This part carries the hinge pin of a rail clamp's jaw on the front of a steel leg.

All positions are from the pin's axis, which is horizontal and parallel to the leg's face.
- The leg's face is 12 mm behind the axis. It is flat, 8 mm thick, and free for 150 mm upward. Its nearer side edge is 46 mm from the jaw's middle.
- The pin is 10 mm in diameter and 90 mm long.
- The jaw is 40 mm wide, rises 18 mm above the axis and swings 15° outward at the bottom.

Clamping presses the pin toward the leg with 2.5 kN. If the machine tries to lift, the jaw pulls down with 0.8 kN. It works outdoors in grinding dust. Each machine has two clamps, so make ten a year.

The main force pushes the pin toward the leg, so the part is a solid block that backs straight onto the leg's face. It is milled from S235, 88 x 70 x 22 mm, and zinc plated.

A notch 40.6 mm wide takes the jaw with 0.3 mm on each side. It ends 24 mm above the pin, 6 mm over the jaw's top. Each lug is 23.7 mm wide. The pin's holes are reamed through both lugs in one pass to 9.98 mm, so they line up and grip the pin. There is 7 mm of steel behind the pin and 5 mm in front.

Two M6 screws above the notch hold the block on. Their holes have clearance, so a 6 mm dowel between them takes the downward pull: 800 / 28.3 = 28 MPa. The block's edge stays 2 mm inside the leg's.

The model, in CadQuery:

```python
"""Fork. Its origin lies on the leg's face, at the block's lower edge and the jaw's middle.

x runs along the pin, y up and z away from the leg; the pin's axis is at y = 14, z = 12.
"""

import cadquery as cq

TUBE = 60
PAD_T = 10
LEG_T = 8
LEG_GAP = TUBE + 2 * PAD_T  # between the leg's front and rear plates
LEG_FRONT = -LEG_GAP / 2 - LEG_T
FORK_W, FORK_H, FORK_T, FORK_Z, FORK_NOTCH = 88, 70, 22, 108, 38
JAW_W = 40
JAW_PIN_Y, JAW_PIN_Z, JAW_PIN_D = -60, 122, 10

FORK_SCREWS = [(-31, FORK_H - 11), (31, FORK_H - 11)]
FORK_DOWEL = (0, FORK_H - 13)

notch = (
    cq.Workplane("XY")
    .box(JAW_W + 0.6, FORK_NOTCH, FORK_T, centered=(True, False, False))
    .edges("|Z and >Y")
    .fillet(4.2)
)

result = (
    cq.Workplane("XY")
    .box(FORK_W, FORK_H, FORK_T, centered=(True, False, False))
    .cut(notch)
    .faces(">Z")
    .workplane(origin=(0, 0, 0))
    .pushPoints(FORK_SCREWS)
    .hole(6.6)
    .faces(">Z")
    .workplane(origin=(0, 0, 0))
    .pushPoints([FORK_DOWEL])
    .hole(6.02)
    .faces(">X")
    .workplane(origin=(0, 0, 0))
    .pushPoints([(JAW_PIN_Z - FORK_Z, LEG_FRONT - JAW_PIN_Y)])
    .hole(JAW_PIN_D - 0.02)
)
```
